- Free-running wheel of an underwater pool cleaner; nothing drives it, and a push of only 2 to 3 N moves the whole robot.
- Datum: middle of the axle.
- Axle: fixed, stainless, 4 mm diameter, 22 mm above the pool floor.
- Fork cheeks: 28 mm apart at the axle; the fork's roof is 23.4 mm above it.
- Load: 40 N when the full robot is set down on the poolside, otherwise a few newtons.
- Runs at about 16 m/min in chlorinated water with some grit, on vinyl liner or tile. There is no grease.
- Needed: 120,000 a year.

With so little push, drag and price decide. Acetal runs on stainless steel with water as its only lubricant, so the wheel needs no bush.

The axle's height fixes the diameter at 44 mm, which leaves 1.4 mm under the fork's roof. The tread is 20 mm wide, slightly crowned, with 1.5 mm radii at its edges to spare the liner. The hub is longer, 26.8 mm, so it guides the wheel between the cheeks with 0.6 mm on each side and keeps the tread off them.

The bore is 4.2 mm in the middle and opens toward both ends. That is the draft of two core pins, and it lets grit out.

A solid wheel would sink and cool slowly. This one has a rim 2.4 to 3 mm thick, a 3 mm web and six 1.4 mm ribs on each side. It is the same on both faces, parts at the middle of the tread, and fits either way round.

The model, in CadQuery:

```python
"""Wheel."""

import math
import cadquery as cq

DRAFT = math.tan(math.radians(1))
WHEEL_D, WHEEL_W = 44, 20
FORK_HALF = 17
CHEEK = 3
AXLE_D = 4
PLAY = 0.25  # water-lubricated plain bearings

r, half, hub, bore = WHEEL_D / 2, WHEEL_W / 2, FORK_HALF - CHEEK - 0.6, (AXLE_D + PLAY) / 2
side = [(r - 0.3, half), (r - 2.7, half), (r - 3, 1.5), (4.9, 1.5), (4.5, hub), (bore + 0.5, hub), (bore + 0.1, hub - 0.4)]
wheel = (
    cq.Workplane("XZ")
    .polyline([(r, 0), *side, (bore - 0.03, 0), *[(x, -z) for x, z in side[::-1]]])
    .close()
    .revolve(360, (0, 0, 0), (0, 1, 0))
)
# rim corners, then the corners where the web meets rim and hub
wheel = wheel.edges("%CIRCLE").filter(lambda e: abs(e.radius() - (r - 0.3)) < 1e-3).fillet(1.5)
wheel = (
    wheel.edges("%CIRCLE")
    .filter(lambda e: abs(abs(e.Center().z) - 1.5) < 1e-3 and min(abs(e.radius() - (r - 3)), abs(e.radius() - 4.9)) < 1e-3)
    .fillet(1)
)

# ribs
root, tip = 1, half - 2
grow = DRAFT * (tip - root)
ribs = (
    cq.Workplane("XY", origin=(0, 0, root))
    .polarArray((4 + r - 2) / 2, 0, 360, 6)
    .rect(r - 2 - 4 + 2 * grow, 1.4 + 2 * grow)
    .extrude(tip - root, taper=1)
)

result = wheel.union(ribs).union(ribs.mirror("XY"))
```
